A valve actuator stacks two air pistons on one axis; this brief is for the lower one, 800 a year. Zero is the underside of its disc, valve shut. It works in a 32 mm bore whose floor is at −1, and lifts 0.5 mm. Below, it passes an 8.2 mm bore and a plastic guide of 8.0 mm bore from −8 to −11.5, and pushes a 4.9 mm rod at −11. Above, it passes a fixed wall with an 8.2 mm hole from 6.5 to 10.5, and ends at 17.5 in the upper piston's 8 mm socket, which starts at 11.5. Air of 3.5 to 6.2 bar arrives there through a 3 mm hole and must reach the room over the floor and the room over the wall, but not the vented room between. Spring load is 385 N down; lifted, the rod pushes back 470 N at most. Up to 120 °C, greased.

Disc and rod are one turned piece of 6061-T6, light to move and anodised against wear. The disc is 31.7 mm across and 4 thick, the rod 7.9. With 0.15 mm of clearance all round in the fixed metal bores, only the plastic guide and the O-rings touch there.

Three grooves take 1.5 mm O-rings, squeezed by 12%: one on the disc, one on the rod at −6.5 to seal the floor, one at 8.5 to seal the fixed wall.

A 3 mm hole runs down the rod from the top. Two 1.5 mm cross holes, at −1.25 and 11, feed the rooms under the two pistons, and the rings on either side keep air out of the vented room.

The weakest section is the upper rod groove, 5.56 mm outside and 3 inside, 17 mm². At 6.2 bar the disc adds 0.62 × 751 = 466 N to the rod's 470, which makes 54 MPa, a fifth of the alloy's yield. Both ends simply abut, because the spring keeps the stack together.

CAD program (OpenSCAD, mm):

```openscad
// Lower piston.

$fn = 96;

BREAK = 0.3;
PLAY = 0.1;
CLEAR = 0.3;
POINT = 140;
OVERRUN = 1;
LIP_Z = 25;
FOIL = 0.12;
PLIES = 2;
BONNET_T = 4.5;
GUIDE_L = 3.5;
BONNET_NUT_HEX = 6;
BONNET_NUT_SHANK = 7.2;
COUPLING_H = 27.5;
FLOOR_T = 2.5;
PISTON_BORE = 32;
SHOULDER_Z = 10;
PISTON_T = 4;
DIVIDER_T = 4;
AIR_GAP = 1;
ROD_D = 8;
ROD_SUNK = 6;
AIR_D = 3;
CROSS_D = 1.5;
TAIL_L = 11;
GROOVE_W = 2;
GROOVE_DEEP = 1.32;
PISTON_D = PISTON_BORE - CLEAR;         // only the guides and O-rings touch the pistons
ROD_BORE = ROD_D - PLAY + CLEAR;
BONNET_Z = LIP_Z + PLIES * FOIL;
BONNET_NUT_Z = BONNET_Z + BONNET_T;
COUPLING_Z = BONNET_NUT_Z + BONNET_NUT_SHANK + BONNET_NUT_HEX;
CYLINDER_Z = COUPLING_Z + COUPLING_H;
LOWER_Z = CYLINDER_Z + FLOOR_T + AIR_GAP;
DIVIDER_Z = CYLINDER_Z + SHOULDER_Z;
UPPER_Z = DIVIDER_Z + DIVIDER_T + AIR_GAP;
LOWER_H = UPPER_Z + ROD_SUNK - LOWER_Z;
LOWER_GROOVES = [GUIDE_L + GROOVE_W / 2 - TAIL_L, DIVIDER_Z + DIVIDER_T / 2 - LOWER_Z];
CROSS_HOLES = [-1.25, UPPER_Z - AIR_GAP / 2 - LOWER_Z];
eps = 0.01;

// Revolves a half section, given as [diameter, z].
module turned(points)
    rotate_extrude()
        polygon([for (p = points) [p[0] / 2, p[1]]]);

// A rod with both rims chamfered.
module rod(d, z0, z1)
    turned([
        [0, z0], [d - 2 * BREAK, z0], [d, z0 + BREAK],
        [d, z1 - BREAK], [d - 2 * BREAK, z1], [0, z1]
    ]);

function point_length(d) = d / 2 / tan(POINT / 2);

// A blind hole down from z = 0, with the drill's point.
module drilled(d, deep)
    turned([[0, eps], [d, eps], [d, -deep], [0, -deep - point_length(d)]]);

module ring_groove(bore_d, z)
    translate([0, 0, z])
        difference() {
            cylinder(d = bore_d, h = GROOVE_W, center = true);
            cylinder(d = bore_d - 2 * GROOVE_DEEP, h = GROOVE_W + 2 * eps, center = true);
        }

difference() {
    union() {
        rod(PISTON_D, 0, PISTON_T);
        rod(ROD_D - PLAY, -TAIL_L, LOWER_H);
    }
    ring_groove(PISTON_BORE, PISTON_T / 2);
    for (z = LOWER_GROOVES)
        ring_groove(ROD_BORE, z);
    translate([0, 0, LOWER_H])
        drilled(AIR_D, LOWER_H - CROSS_HOLES[0] + OVERRUN);
    for (z = CROSS_HOLES)       // air to the underside of each piston
        translate([0, 0, z])
            rotate([90, 0, 0])
                cylinder(d = CROSS_D, h = ROD_D, center = true);
}
```
